Four ears, two on each side, hang a barrow's tipping cradle on its hinge pins. Places are from the pin's axis.

- Pin: 16 mm in diameter, through a fixed boss whose bushes are 28.6 mm long over their flanges. One ear runs on each side of the boss.
- Cradle rail: 30 mm wide, 20 high; its underside is 34.7 mm above the pin.
- Obstacle: a fixed frame tube runs parallel to the pin, its surface 17.5 mm from the pin's axis.
- Movement: 52°, slowly, some dozens of times a day.
- Force: with both rams at full thrust, 3.9 kN an ear, along the rail.
- Weather and grit. 400 a year.

The rail is 30 mm wide and the boss needs 28.6, so flat ears on the rail's two sides straddle the boss with 0.7 mm to spare each side. No spacer or bend is needed.

The frame tube limits the eye. A radius of 16 mm leaves 1.5 mm between them and still gives almost 8 mm of steel round the 16.3 mm hole.

The force runs along the rail, so it bends the ear in its own plane, most at the rail's underside: 3,900 N × 34.7 mm = 135 N m. The ear widens toward a 44 mm top and is 40 mm wide there. At 5 mm thick it sees 100 MPa, and the pin bears on the hole with 3,900 / (16 × 5) = 49 MPa.

It laps 15 mm up the rail's side, which leaves 5 mm of rail above for the top weld. S355 plate, laser cut; all four are the same piece.

The part in build123d (millimetres):

```python
"""Hinge ear."""

import math
from build123d import *

def sin(degrees):
    return math.sin(math.radians(degrees))


def cos(degrees):
    return math.cos(math.radians(degrees))


TUBE = 25
LOOP_Z = 528
TUB_Z = 592
RAIL = (30, 20, 3)  # the rams' thrust bends the rails, as the hinge lies below them
HINGE_PIN = 16
HINGE_BOSS_D = 35
HINGE_LEAN = 18
HINGE_Z = LOOP_Z + (TUBE + HINGE_BOSS_D) / 2 * sin(HINGE_LEAN)
EAR_T, EAR_R, EAR_W, EAR_LAP, PIN_PLAY = 5, 16, 44, 15, 0.3


def lug_outline(r, w, h, hole):
    """An eye of radius r at the origin, widening to w at the height h."""
    touch = math.degrees(math.atan2(h, w / 2) - math.acos(r / math.hypot(h, w / 2)))
    with BuildSketch() as lug:
        with BuildLine():
            Polyline((r * cos(touch), r * sin(touch)), (w / 2, h), (-w / 2, h), (-r * cos(touch), r * sin(touch)))
            ThreePointArc((-r * cos(touch), r * sin(touch)), (0, -r), (r * cos(touch), r * sin(touch)))
        make_face()
        Circle(hole / 2, mode=Mode.SUBTRACT)
    return lug.sketch


with BuildPart() as ear:
    extrude(lug_outline(EAR_R, EAR_W, TUB_Z - RAIL[1] + EAR_LAP - HINGE_Z, HINGE_PIN + PIN_PLAY), amount=EAR_T, dir=(0, 0, 1))

result = ear.part
```
